- Closes the top of an underwater vehicle's electronics housing and takes all its cable connectors.
- Datum: the housing's axis; angles seen from the wet side.
- Tube: 172 mm bore, 180 mm outside. The closed housing must pass a 202 mm hole.
- Four M5 tie rods, 94.5 mm from the axis at 45, 135, 225 and 315°, hold the housing together.
- 25 fittings with M10 stems, 10 mm long, face seals and 16 mm hexagons. Twenty are 68 mm from the axis, every 18° from 9°. Five are 38 mm from it, at 0, 45, 135, 225 and 315°.
- An M4 earth screw on the wet side at (-52, 0), another on the dry side at (-20, 0).
- Sea water at 1.0 MPa; the lid is often removed.
- Four a year.

Pressure and frequent opening both suit a plug with O-rings round it: it seals before any screw is tight. I turn the lid from a slice of 6061 bar. The plug is 171.8 mm across and 20 mm long, with two grooves for 3 mm cord. A 200 mm rim rests on the tube's end, has room for the rods' threads outside the tube, and still passes the 202 mm hole.

The floor is 14 mm thick. As a simply supported disc of 78 mm radius it sees 1.24 × 1.0 × (78/14)² = 38 MPa. A port hole about doubles that, to 77 MPa, still well under the 276 MPa yield. The plug is hollowed to 156 mm behind the floor, which saves weight and gives the leads room.

The ports are threaded right through. The two earth threads are blind from opposite faces, so neither makes a leak path.

The part in CadQuery (millimetres):

```python
"""Housing lid. Drawn upside down: z = 0 is the wet face."""

import math
import cadquery as cq

POD_BORE = 172
POD_CUP = 156
POD_RIM, POD_PISTON, POD_FLOOR, POD_LID_D, POD_ROD_R = 10, 20, 14, 200, 94.5
POD_GROOVE_W = 3.7
POD_GROOVE_H = 2.5
POD_GROOVES = (3.5, 10.5)
PORT_R = 68
PORT_ANGLES = (9, 27, 45, 63, 81)
INNER_PORT_R = 38
PORT_THREAD = 10
FEED_ANGLE = 135
STUD_L = 8
LID_EARTH_R = 20
LID_STRAP_R = 52
PISTON_PLAY = 0.2
THREAD_PITCH = {3: 0.5, 4: 0.7, 5: 0.8, 6: 1, 8: 1.25, 10: 1.5}
LEAD_IN = 0.5


def polar(r, angle):
    return (r * math.cos(math.radians(angle)), r * math.sin(math.radians(angle)))


def spaced(r, count, start=0):
    return [polar(r, start + 360 * k / count) for k in range(count)]


def broken(points):
    """A turned outline of (r, z) corners; a third figure chamfers that corner."""
    out = []
    for before, here, after in zip([points[-1], *points[:-1]], points, [*points[1:], points[0]]):
        if len(here) == 2:
            out.append(here)
            continue
        for other in (before, after):
            step = here[2] / math.dist(here[:2], other[:2])
            out.append((here[0] + (other[0] - here[0]) * step, here[1] + (other[1] - here[1]) * step))
    return out


def turned(points, at=(0, 0, 0)):
    """A turned piece from its half section, about the vertical through at."""
    return cq.Workplane("XZ", origin=at).polyline(broken(points)).close().revolve(360, (0, 0), (0, 1))


def drilled(d, depth, at):
    return cq.Workplane("XY").pushPoints(at).circle(d / 2).extrude(depth)


def tapped(d, depth, at, way=-1):
    """A blind thread, drilled three pitches deeper."""
    core, deep = (d - THREAD_PITCH[d]) / 2, depth + 3 * THREAD_PITCH[d]
    corners = [(0, 0), (d / 2, 0), (d / 2, depth), (core, depth), (core, deep), (0, deep + 0.6 * core)]
    return turned([(r, way * z) for r, z in corners], at)


def groove(r, z, width, depth):
    """The corners of an O-ring groove in a piston, with z rising."""
    return [(r, z), (r - depth, z), (r - depth, z + width), (r, z + width)]


UP = 1
POD_RODS = spaced(POD_ROD_R, 4, 45)
POD_PISTON_R = (POD_BORE - PISTON_PLAY) / 2
POD_PLUG = [(POD_PISTON_R, POD_RIM), *[p for z in POD_GROOVES for p in groove(POD_PISTON_R, POD_RIM + z, POD_GROOVE_W, POD_GROOVE_H - PISTON_PLAY / 2)],
            (POD_PISTON_R, POD_RIM + POD_PISTON, 1.5), (POD_CUP / 2, POD_RIM + POD_PISTON, 1)]
POD_LID_SECTION = [(0, 0), (POD_LID_D / 2, 0, 0.8), (POD_LID_D / 2, POD_RIM, LEAD_IN), *POD_PLUG, (POD_CUP / 2, POD_FLOOR), (0, POD_FLOOR)]
OUTER_PORTS = [polar(PORT_R, a + 90 * k) for k in range(4) for a in PORT_ANGLES]
INNER_PORTS, SERVICE_PORTS = spaced(INNER_PORT_R, 2, 45), [polar(INNER_PORT_R, a) for a in (0, -45)]
FEED_PORT = polar(INNER_PORT_R, FEED_ANGLE)

result = (
    turned(POD_LID_SECTION)
    .cut(drilled(PORT_THREAD, POD_FLOOR, [(x, -y) for x, y in (FEED_PORT, *OUTER_PORTS, *INNER_PORTS, *SERVICE_PORTS)]))
    .cut(drilled(5, POD_RIM, POD_RODS))
    .cut(tapped(4, STUD_L - 1, (-LID_STRAP_R, 0, 0), UP))
    .cut(tapped(4, STUD_L - 1, (-LID_EARTH_R, 0, POD_FLOOR)))
)
```
